This cap closes the outlet neck under a lift-out tank of crop chemicals, clamps the flange of a self-closing valve, and leads the liquid down into a dock each time the tank is dropped in. Taking the neck's end face as zero, the neck is 40 mm across with a right-handed thread rib 1.6 mm high at 5 mm pitch, the valve's flange is 39 mm wide and 2 mm thick, and the tank's floor is 15 mm up; below, the dock's funnel starts at 6 mm, an O-ring of 15.5 mm bore sits at about 17 mm in a 16.1 mm guide bore, the bore's floor is at 33 mm, and a pin rises through the middle to open the valve, tapering from 4.75 mm at the bore's floor to 4 mm at its top, 3 mm above the neck's end face. Make 20,000 a year.

Polypropylene resists the chemicals and moulds well in this shape. The floor is 2.5 mm thick: with the 2 mm flange above it, it ends 4.5 mm below the neck and clears the funnel by 1.5 mm. The 14 mm skirt stops 3 mm short of the tank's floor.

The spout is 26 mm long, so it passes the O-ring and ends 2.5 mm above the dock's floor. It is 16 mm across at the root and tapers by 0.6 degrees; its bore tapers the same way, which keeps the wall near 2.2 mm. The bore is narrowest at the tip, where its 11 mm leaves 78 mm² round the pin, there 4.7 mm thick. A 1.2 mm chamfer leads the tip into the ring.

A full internal thread would need an unscrewing core. I split it into six 40-degree lengths, each formed through a window in the floor outside the seal, so the mould simply opens. Eight ribs give wet fingers a grip.

CAD program (build123d, mm):

```python
"""Outlet cap."""

import math
from build123d import *

DRAFT = 1
CORE_DRAFT = 3
FINE_DRAFT = 0.6
SEAL_T = 2
OUTLET_D = 40
CAP_WALL = 2.5
CAP_GRIP = 14
CAP_RIBS = 16
CAP_PITCH = 5
CAP_SKIRT = 3
RIB_H = 1.6
RIB_ROOT = 3
RIB_TIP = 1.1
RIB_PLAY = 0.2
RIB_START = 2.5
RIB_LAG = 1.95
CAP_LUGS, CAP_LUG_ANGLE = range(10, 360, 60), 40  # a cap's thread is in segments, each cored through a window outside the seal
SPOUT_D = 16
SPOUT_BORE = 11
SPOUT_L = 26
CUT, KEEP = Mode.SUBTRACT, Mode.INTERSECT


def tan(angle):
    return math.tan(math.radians(angle))


def polar(radius, angle):
    return radius * math.cos(math.radians(angle)), radius * math.sin(math.radians(angle))


def both(half):
    """The points of the right half, then their mirror images on the way back."""
    return [*half, *[(-p[0], *p[1:]) for p in reversed(half) if p[0]]]


def outline(points, radius=0):
    with BuildSketch() as sketch:
        Polygon(*points, align=None)
        if radius:
            fillet(sketch.vertices(), radius)
    return sketch.sketch


def sector(inner, outer, angle, middle):
    with BuildSketch() as sketch:
        Circle(outer)
        Circle(inner, mode=CUT)
        Polygon((0, 0), *[polar(2 * outer, 180 + k * angle / 2) for k in (-1, 0, 1)], align=None, mode=KEEP)
    return Rot(0, 0, middle - 180) * sketch.sketch


def pad(sketch, z0, z1, draft=0, on=Plane.XY, mode=Mode.ADD):
    """Extrudes a sketch from z0 to z1, narrowing by the draft as it goes."""
    with BuildPart() as feature:
        extrude(sketch, amount=z1 - z0, dir=(0, 0, 1))
    parting = Plane((0, 0, 0), z_dir=(0, 0, z1 - z0))
    solids = [s.draft(s.faces().filter_by(Plane.XY, reverse=True), parting, draft) if draft else s for s in feature.solids()]
    return add([on.offset(z0) * s for s in solids], mode=mode)


def turned(profile, on=Plane.XY, mode=Mode.ADD):
    """Revolves a profile of (radius, height) about the plane's z."""
    return revolve(on * (Plane.XZ * outline(profile)), Axis(on.origin, on.z_dir), mode=mode)


def pegs(points, d, z0, z1, draft=0, on=Plane.XY, mode=Mode.ADD):
    """A pattern of round bosses, d across at z0 and narrowing by the draft toward z1."""
    h, way = abs(z1 - z0), on.z_dir * math.copysign(1, z1 - z0)
    feet = [Plane(on.from_local_coords((x, y, z0)), z_dir=way) for x, y in points]
    return add([Solid.make_cone(d / 2, d / 2 - h * tan(draft), h, f) if draft else Solid.make_cylinder(d / 2, h, f) for f in feet], mode=mode)


def holes(points, d, z0, z1, draft=0, on=Plane.XY):
    """A pattern of holes, d across at z0 and widening by the draft toward z1."""
    return pegs(points, d, z0, z1, -draft, on, CUT)


def grip_ribs(count, radius, z0, z1):
    """Ribs round a cap or sleeve, their crests on the radius at z0."""
    rib = outline([(radius - 3, -1.6), (radius - 1.2, -1.6), (radius, -0.7), (radius, 0.7), (radius - 1.2, 1.6), (radius - 3, 1.6)])
    with BuildSketch() as pattern:
        with PolarLocations(0, count, 180 / count):
            add(rib)
    return pad(pattern.sketch, z0, z1, DRAFT)


O = [(0, 0)]


def neck_thread(radius, way, angle, starts):
    """Lengths of a right-handed thread rib that stands out from a neck (way 1) or in from a cap (way -1)."""
    section = [(-0.8, RIB_ROOT), (0, RIB_ROOT), (RIB_H - 0.12, RIB_TIP), (RIB_H, 0)]
    with BuildPart() as rib:
        with BuildLine():
            path = Helix(CAP_PITCH, CAP_PITCH * angle / 360, radius)
        sweep(Plane.XZ * outline([(radius + way * out, z) for z, out in both([(width / 2, out) for out, width in section])]), path, is_frenet=True)
    return [Pos(0, 0, CAP_PITCH * start / 360) * Rot(0, 0, start) * rib.part for start in starts]


def screw_cap(thread, depth, wall, ribs, skirt):
    """A ribbed cap that opens upward, its floor's inside on z = 0."""
    with BuildPart() as cap:
        pegs(O, thread + 2 * skirt + 0.4, depth, -wall, DRAFT)
        fillet(cap.edges().group_by(Axis.Z)[0], wall * 0.6)
        grip_ribs(ribs, thread / 2 + skirt + 1.5, depth, -0.5)
        turned([(0, 0), (thread / 2, 0), (thread / 2 + depth * tan(DRAFT), depth - 0.6), (thread / 2 + 0.7, depth), (0, depth)], mode=CUT)
    return cap.part


def cap_windows(neck, seal):
    """The outline of each window in a cap's floor, and the height of the thread above it."""
    crest, middles = neck / 2 + RIB_PLAY, [start + CAP_LUG_ANGLE / 2 for start in CAP_LUGS]
    return [(sector(crest - 0.05, crest + RIB_H + 0.2, CAP_LUG_ANGLE + 2, middle), seal + RIB_START + RIB_LAG + CAP_PITCH * middle / 360) for middle in middles]


def neck_cap(neck, ribs, seal):
    bore = neck + 2 * (RIB_H + RIB_PLAY)
    add(screw_cap(bore - 0.3, CAP_GRIP, CAP_WALL, ribs, CAP_SKIRT))
    for plan, z in cap_windows(neck, seal):
        pad(plan, z, -CAP_WALL, -CORE_DRAFT, mode=CUT)
    add([Pos(0, 0, seal + RIB_START + RIB_LAG) * lug for lug in neck_thread(bore / 2, -1, CAP_LUG_ANGLE, CAP_LUGS)])


with BuildPart() as cap:
    neck_cap(OUTLET_D, CAP_RIBS // 2, SEAL_T)
    pegs(O, SPOUT_D, -CAP_WALL, -CAP_WALL - SPOUT_L, FINE_DRAFT)
    chamfer(cap.edges().group_by(Axis.Z)[0], 1.2)
    holes(O, SPOUT_BORE, -CAP_WALL - SPOUT_L, 0, FINE_DRAFT)

result = cap.part
```
